On the outside of a toy astronaut's left thigh there is a screw that must not be left in plain white plastic. Design an armour pad that stands out from the white, dresses the flank around the screw and leaves it reachable with a screwdriver.

Datum: the hip axis at the toy's middle plane, distances outwards. The screw lies on the axis: 2.3 mm thread, 8 mm long under the head, pan head 4.4 mm across and 1.9 mm high. It bites in a hub that ends at 33 mm, draws the thigh inwards and sits in a 7.7 mm recess whose floor, at 34.5 mm, has a 2.6 mm hole. The thigh's skin is curved: about 37 mm out at 8 mm above the axis, 39 mm at the axis and 45 mm at 24 mm below. A 2.7 mm hole goes through it 16 mm below the axis.

The screw may have to hold 20 N when a child pulls the leg outwards. 100,000 a year.

The hip screw can hold the pad as well, so it needs no fixing of its own. A 7.3 mm post on the pad's back fills the recess down to its floor. The screw's head sits in a 4.8 mm well in that post, on a floor 1.5 mm thick, and clamps pad and thigh together. At 20 N the floor sees about 1 MPa of shear.

One screw alone would let the pad turn, so a 2.4 mm peg enters the lower hole.

The pad is about 15 mm wide and 31 mm high. It follows the thigh's skin at a thickness of 1.8 mm, so it lies close all round. Four slanting grooves, 0.7 mm deep, make the armour's ribs and leave 1.1 mm under them.

Injection moulding in grey ABS gives the colour without painting. The edges lean 3° so that it leaves the mould, and the gate is at the lower edge.

CAD program (CadQuery, mm):

```python
"""Left thigh pad, in its place on the toy: x outwards from the middle plane, y to the rear, z up from the ground.
The hip axis lies at z = 139."""

import math
import cadquery as cq

Vector = cq.Vector
X, Z = Vector(1, 0, 0), Vector(0, 0, 1)


def tan(degrees):
    return math.tan(math.radians(degrees))


DRAFT = 1.5  # on outer faces
RIB_DRAFT = 0.6  # on ribs, bosses and bores
CLEAR_D = 2.6
COUNTERBORE_D = 5
WELL_D = 7.6
HIP = Vector(0, 0, 139)
THIGH_SEAM = 31
THIGH = (
    (69, -26, 5, 21, 18.5, 3.2),
    (73, -26, 5.2, 21.2, 18.4, 3.2, 7, 0),
    (77, -26.5, 5.6, 21.3, 18, 3.2, 10.5, 0),
    (80, -29.6, 6.1, 22, 17.6, 3.3, 11, 0),
    (83, -29.6, 6.6, 21.8, 16.7, 3.3, 10.5, 0),
    (86, -27.4, 7.2, 21.2, 15.7, 3.1, 10, 0),
    (91, -27.5, 8, 21.3, 15.4, 3, 8, 0),
    (98, -27.8, 8.5, 21.7, 15.2, 2.8, 4, 0),
    (105, -27.7, 8.3, 22.2, 15, 2.5),
    (115, -26.3, 9, 22.4, 14.3, 2.4),
    (121, -25.2, 10, 21.2, 13, 2.6),
    (126, -24, 11.3, 16.3, 11.8, 3.2),
    (131, -22.3, 12.5, 13, 10.3, 4),
    (136, -20.3, 13.2, 12.9, 8.8, 4.5),
    (142, -17, 12.7, 12.9, 7.3, 4.5),
    (147, -12.7, 10.5, 12.8, 5.8, 4),
    (150, -8, 7, 12, 4.3, 3.2),
    (151.3, -4, 3.6, 8, 2.8, 2.6),
    (151.5, -1.2, 1.2, 2.5, 1, 2),
)
PAD = ((-7.8, 147.3, 4), (-8.5, 116, 4.5), (5, 116, 5), (7, 147.3, 4))
PAD_T, PAD_BASE_X, PAD_SEAT_X, PAD_FLOOR, PAD_PEG_Z, PAD_RIBS = 1.8, 33, 34.5, 1.5, 123, (120.5, 124.5, 128.5, 132.5)


def faired(rows):
    """Rows at even steps along the smooth curves that the given rows steer."""
    rows = [(*r, 0, 0)[:8] for r in rows]
    beyond = lambda a, b: tuple(2 * p - q for p, q in zip(a, b))
    net = [beyond(rows[0], rows[1]), *rows, beyond(rows[-1], rows[-2])]
    for k in range(2 * len(rows) - 1):
        i = min(k // 2, len(rows) - 2)
        t = k / 2 - i
        weights = ((1 - t) ** 3, 3 * t**3 - 6 * t * t + 4, -3 * t**3 + 3 * t * t + 3 * t + 1, t**3)
        yield [sum(w * v for w, v in zip(weights, column)) / 6 for column in zip(*net[i : i + 4])]


def half_section(z, lo, hi, minus, plus, n, rise_lo, rise_hi):
    """Poles (across, depth, z) of one row's curve from seam to seam."""
    poles, bow = [], (rise_hi + rise_lo) / 2
    for t in (0, 1 / 3, *range(1, 12), 12 - 1 / 3, 12):
        c, s, power = math.cos(t * math.pi / 12), math.sin(min(t, 12 - t) * math.pi / 12), 2 / n
        u, h = math.copysign(abs(c) ** power if 1 <= t <= 11 else 1, c), plus * s**power
        rise = (rise_hi - bow) * u + bow * u**2
        poles.append(Vector((lo + hi) / 2 + u * (hi - lo) / 2, h, z + rise))
    return poles


def heading(points, k):
    return sum(((b - a).normalized() for a, b in zip(points[max(k - 1, 0) : k + 1], points[max(k, 1) : k + 2])), Vector())


def section(p):
    """A closed wire: the even cubic B-spline with the 15 poles p, and the chord between its ends, in two halves."""
    knots = [
        p[0],
        p[1] * (1 / 4) + p[2] * (7 / 12) + p[3] * (1 / 6),
        *((p[k] + p[k + 1] * 4 + p[k + 2]) * (1 / 6) for k in range(2, 11)),
        p[11] * (1 / 6) + p[12] * (7 / 12) + p[13] * (1 / 4),
        p[14],
    ]
    tangents = [(p[1] - p[0]) * 3, (p[14] - p[13]) * 3]
    curve = cq.Edge.makeSpline(knots, tangents=tangents, parameters=[float(k) for k in range(13)], scale=False)
    middle = (p[0] + p[14]) * 0.5
    return cq.Wire.assembleEdges([curve, cq.Edge.makeLine(p[14], middle), cq.Edge.makeLine(middle, p[0])])


def skin(inset):
    """The outer half of the thigh, lofted through its rows.
    It lies inset far inside (outside, if negative) and reaches 1 past the seam."""
    net = [half_section(*row) for row in faired(THIGH)]
    normals = [[heading(row, j).cross(heading([r[j] for r in net], i)).normalized() for j in range(len(row))] for i, row in enumerate(net)]
    for row, out in zip(net, normals):
        for j in range(1, len(row) - 1):  # the inset, and the draft, which grows with the depth
            row[j] = row[j] - out[j] * inset - Vector(out[j].x, 0, out[j].z) * (tan(DRAFT) * row[j].y)
        for j, k in ((0, 1), (-1, -2)):
            foot = -1.0
            row[j] = Vector(row[k].x, foot, row[k].z) + Vector(out[k].x, 0, out[k].z).normalized() * (tan(DRAFT) * (row[k].y - foot))
    for rows, way in ((net, 1), (net[::-1], -1)):  # flat ends, with draft
        a, b, crown = rows[0][0], rows[0][-1], rows[0][7]
        chord = lambda p: a.z + (b.z - a.z) * (p.x - a.x) / (b.x - a.x)
        tilt = way * max(way * (crown.z - chord(crown)) / (crown.y - a.y), tan(DRAFT))
        lifts = [chord(p) + tilt * (p.y - a.y) - p.z for p in rows[0]]
        for row, share in zip(rows, (1, 0.7, 0.35, 0.1)):
            for p, lift in zip(row, lifts):
                p.z += lift * share
    return cq.Solid.makeLoft([section([Vector(THIGH_SEAM + p.y, p.x, p.z) for p in row]) for row in net])


def rod(at, d, length, draft=0.0):
    """A round from a point along x; a positive draft widens it."""
    if draft:
        return cq.Solid.makeCone(d / 2, d / 2 + length * tan(draft), length, at, X)
    return cq.Solid.makeCylinder(d / 2, length, at, X)


def outline(corners, x, grow=0.0):
    """A closed wire at that x through corners (y, z, radius), moved outward by grow."""
    points = [Vector(c[0], c[1], 0) for c in corners]
    ways = [(b - a).normalized() for a, b in zip(points, points[1:] + points[:1])]
    runs = []
    for p, a, b, (_, _, r) in zip(points, ways[-1:] + ways, ways, corners):
        p = p + (a + b).cross(Z) * (grow / (1 + a.dot(b)))
        back = r * math.tan(a.getAngle(b) / 2)
        run = (p - a * back, p + (b - a).normalized() * (math.hypot(r, back) - r), p + b * back)
        runs.append([Vector(x, q.x, q.y) for q in run])
    edges = []
    for run, after in zip(runs, runs[1:] + runs[:1]):
        edges.append(cq.Edge.makeThreePointArc(*run))
        edges.append(cq.Edge.makeLine(run[-1], after[0]))
    return cq.Wire.assembleEdges(edges)


def pad_stock():
    return cq.Solid.makeLoft([outline(PAD, PAD_BASE_X), outline(PAD, PAD_BASE_X + 16, 16 * tan(-3))], True)


def make_left_thigh_pad():
    seat = HIP + X * PAD_SEAT_X
    under = (
        cq.Workplane(obj=skin(-0.05))
        .cut(rod(seat, WELL_D - 0.3, 12, RIB_DRAFT))
        .cut(rod(Vector(40.3, 0, PAD_PEG_Z), 2.4, 8, RIB_DRAFT))
    )
    strokes = (
        cq.Sketch()
        .push([(-1, z) for z in PAD_RIBS])
        .rect(math.hypot(7, 2.6), 1.4, angle=math.degrees(math.atan2(-2.6, 7)))
    )
    grooves = cq.Workplane("YZ", origin=(36, 0, 0)).placeSketch(strokes).extrude(14).cut(skin(0.7 - PAD_T))
    return (
        cq.Workplane(obj=skin(-PAD_T))
        .intersect(cq.Workplane(obj=pad_stock()))
        .cut(under)
        .cut(grooves)
        .cut(rod(seat, CLEAR_D, PAD_FLOOR))
        .cut(rod(seat + X * PAD_FLOOR, COUNTERBORE_D - 0.2, 12, RIB_DRAFT))
    )


result = make_left_thigh_pad()
```
